Each rotor pod of a spray drone shows three green lights through its front wall, so that the pilot sees the rotors at dusk. This part brings the light out and closes the holes.
- The wall is 2.7 mm thick, with three 5.5 mm holes in a row, 8 mm apart.
- Behind it sits a circuit board, 26 × 12 × 1 mm, with one LED behind each hole. The part carries the board and leaves at least 1.5 mm free in front of it for the LEDs.
- It goes in from inside the pod and must stay put under vibration.
- Outside there is pesticide mist and a daily hose-down; inside is a motor controller.
- 1,500 a year.

One moulding does all three jobs: light pipes, seal and board holder. Green polycarbonate passes the green light and stands knocks. Its resistance to the sprayed chemicals has to be tested.

A strip 26 × 12 × 1.5 mm lies against the inside of the wall and gives a broad face for adhesive round all three holes. From it rise three pipes, 3 mm long, so they end just proud of the 2.7 mm wall and hold no puddle. They taper from 5.3 to 5.1 mm, which leaves play in the 5.5 mm holes and releases them from the mould.

At each end a foot, 2 mm high, carries the board and leaves the LEDs their room. The board is glued to both feet, since nothing else holds it against vibration. The feet stand outside the row of pipes, so they shade nothing. The strip's edges are drafted too, by 1.5°, and so is every side of the feet: straight sides 2 mm high would drag in the mould. Each foot still has a face of 1.4 × 7.9 mm for the board's glue. At 1,500 a year one small tool replaces three separate lenses and a bracket.

CAD program (build123d, mm):

```python
"""Lens. Three light pipes on a strip, with a foot at each end for the board."""

import math
from build123d import *

CAST_DRAFT = 1.5
LAMP_D = 5.5
LAMP_PITCH = 8
LAMP_BOARD = (26, 12)
LENS_T = 1.5
LENS_FOOT = 2
LOW = (Align.CENTER, Align.CENTER, Align.MIN)
SIDES = (-1, 1)


def outline(corners, plane=Plane.XY):
    """A closed outline; a corner's third number is its radius."""
    with BuildSketch() as flat:
        Polygon(*[c[:2] for c in corners], align=None)
        for c in corners:
            if len(c) > 2:
                fillet(flat.vertices().sort_by_distance((*c[:2], 0))[0], c[2])
    face = flat.sketch.face()
    return plane * (face if face.normal_at().Z > 0 else -face)


def drafted(face, z0, z1, angle=CAST_DRAFT):
    """A face raised from z0 to z1, narrowing as it goes."""
    with BuildPart() as block:
        extrude(Pos(Z=z0) * face, abs(z1 - z0), dir=(0, 0, math.copysign(1, z1 - z0)))
        draft([f for f in block.faces() if abs(f.normal_at().Z) < 0.5], Plane((0, 0, z0), z_dir=(0, 0, z1 - z0)), angle)
    return block.part


w, h = LAMP_BOARD
with BuildPart() as lens:
    add(drafted(outline([(x * w / 2, y * h / 2, 1.5) for x, y in ((-1, -1), (1, -1), (1, 1), (-1, 1))]), 0, -LENS_T))
    with GridLocations(LAMP_PITCH, 0, 3, 1):
        Cone(LAMP_D / 2 - 0.1, LAMP_D / 2 - 0.2, 3, align=LOW)
    foot = outline([(-0.75, 2 - h / 2), (0.75, 2 - h / 2), (0.75, h / 2 - 2), (-0.75, h / 2 - 2)])
    add([drafted(Pos(X=s * (w / 2 - 1.2)) * foot, -LENS_T, -LENS_T - LENS_FOOT) for s in SIDES])  # they narrow toward the board

result = lens.part
```
